Two gears like this drive the leg cranks of a walking toy, 200,000 a year. Each sits on the end of a 2.5 mm steel shaft that has three flats, 1.9 mm across, and one round side. Measured from the shaft's shoulder, a crank is pressed on the same end at 8.2 mm. A nylon idler (35 teeth, module 0.5, 20 degrees, shift -0.3) meshes 16.25 mm away, its 3 mm face between 3 and 6 mm. The gearbox wall, from 6.4 to 7.8 mm, has a 4.8 mm hole round the shaft, and nothing else carries the shaft at this end. Torque reaches 55 mN m at about 85 rpm. All cranks must keep time with each other, so the gear has to be set to a known angle while it is meshed.

The wall's hole is much larger than the shaft, so the gear brings its own bearing: a 4.6 mm journal, moulded on, with 0.2 mm of play. Acetal runs well there with little grease, and it pairs with the nylon idler.

The centre distance asks for 2 x 16.25 / 0.5 - 35 = 30 teeth, with a shift of +0.3 to match the idler. At 55 mN m the tooth force is 55 / 7.5 = 7.3 N, which 3 mm of face carries easily.

The bore copies the shaft's three flats and round side, with 0.08 mm of interference, so the gear fits one way only. It is 8.1 mm long and stops 0.1 mm short of the crank. One tooth, the bore's round side and a 1.4 mm hole, 4.5 mm out, lie in line; a jig's pin in that hole sets the angle. A low collar beside the teeth takes the end thrust. Teeth and bore are formed in the same mould half, which keeps them true to each other.

CAD program (CadQuery, mm):

```python
"""Crank gear."""

from math import acos, cos, degrees, pi, radians, sin, tan
import cadquery as cq

DRAFT = 0.6
PLAY = 0.1  # between a moulding and its seat, a side
GRIP = 0.08  # interference on a knurl or on flats
MODULE, PRESSURE, BACKLASH, SHIFT, FACE = 0.5, 20, 0.05, 0.3, 3
CRANK_GEAR = 30
SHAFT = 2.5
SHAFT_END = 17.8
FLATS = 1.9
FLATS_LONG = 4.2
JOURNAL = 4.6
SPUR_AT = -11.4
GEAR_SEAT, CRANK_SEAT = SPUR_AT + 2 * FACE, SHAFT_END - FLATS_LONG  # the shoulders of a crank shaft
TIMING, TIMING_AT = 1.4, 4.5  # a jig's pin stands in this hole of each crank gear and of the case while the train is meshed


def teeth(plane, count, shift=0.0, thin=BACKLASH):
    """An involute gear's outline, with a tooth on +Y."""
    pitch, involute = MODULE * count / 2, lambda a: tan(a) - a
    base, tip, root = pitch * cos(radians(PRESSURE)), pitch + MODULE * (1 + shift), pitch - MODULE * (1.25 - shift)

    def half(r):
        return (pi / 2 + 2 * shift * tan(radians(PRESSURE)) - thin / MODULE) / count + involute(radians(PRESSURE)) - involute(acos(base / max(r, base)))

    def at(r, way, k):
        a = radians(90 + 360 * k / count + way * degrees(half(r)))
        return r * cos(a), r * sin(a)

    middle = (base + tip) / 2
    gear = plane.moveTo(*at(root, -1, 0))
    for k in range(count):
        if k:
            gear = gear.lineTo(*at(root, -1, k))
        gear = (
            gear.lineTo(*at(base, -1, k))
            .threePointArc(at(middle, -1, k), at(tip, -1, k))
            .lineTo(*at(tip, 1, k))
            .threePointArc(at(middle, 1, k), at(base, 1, k))
            .lineTo(*at(root, 1, k))
        )
    return gear.close()


def web(count, hub, base=0.0):
    """The cores between hub and rim, from both faces."""
    deep = FACE / 2 - 0.7
    ring = (
        cq.Workplane("XY", origin=(0, 0, base))
        .circle(MODULE * count / 2 - 2)
        .circle(hub / 2 + 0.1)
        .extrude(deep)
    )
    return ring, ring.translate((0, 0, FACE - deep))


def flats(deep, grow=0.0):
    """A crank shaft's end: three flats, and round toward +Y, so that gear and cranks fit one way only."""
    wide = FLATS + 2 * grow
    sides = cq.Workplane("XY").box(wide, SHAFT + 1, deep, centered=(True, False, False)).translate((0, -wide / 2, 0))
    return cq.Workplane("XY").circle(SHAFT / 2 + grow).extrude(deep).intersect(sides)


def make_crank_gear():
    """z = 0 is the shaft's shoulder, and its journal runs in the right half of the case. A tooth, the timing hole and the bore's round side are in line."""
    top, end = GEAR_SEAT - SPUR_AT, GEAR_SEAT + CRANK_SEAT - PLAY
    journal, hub, slope = JOURNAL / 2, JOURNAL / 2 + 0.8, tan(radians(DRAFT))

    gear = teeth(cq.Workplane("XY", origin=(0, 0, top - FACE)), CRANK_GEAR, SHIFT).extrude(FACE)
    for ring in web(CRANK_GEAR, 2 * hub, top - FACE):
        gear = gear.cut(ring)

    # journal, hub and chamfered end
    wide = journal + (top - FACE) * slope
    shaft = (
        cq.Workplane("XZ")
        .polyline([
            (0, 0),
            (journal, 0),
            (wide, top - FACE),
            (wide, top),
            (hub + 0.2 * slope, top),
            (hub, top + 0.2),
            (journal, top + 0.2),
            (journal, end - 0.2),
            (journal - 0.2, end),
            (0, end),
        ])
        .close()
        .revolve(360, (0, 0, 0), (0, 1, 0))
    )

    # keyed bore with its lead-in, and the timing hole
    mouth = FLATS / 2 - 0.1
    return (
        gear.union(shaft)
        .cut(flats(end, -GRIP / 2))
        .cut(cq.Workplane(obj=cq.Solid.makeCone(mouth + 0.5, mouth, 0.5)))
        .cut(cq.Workplane("XY").center(0, TIMING_AT).circle(TIMING / 2).extrude(top))
    )


result = make_crank_gear()
```
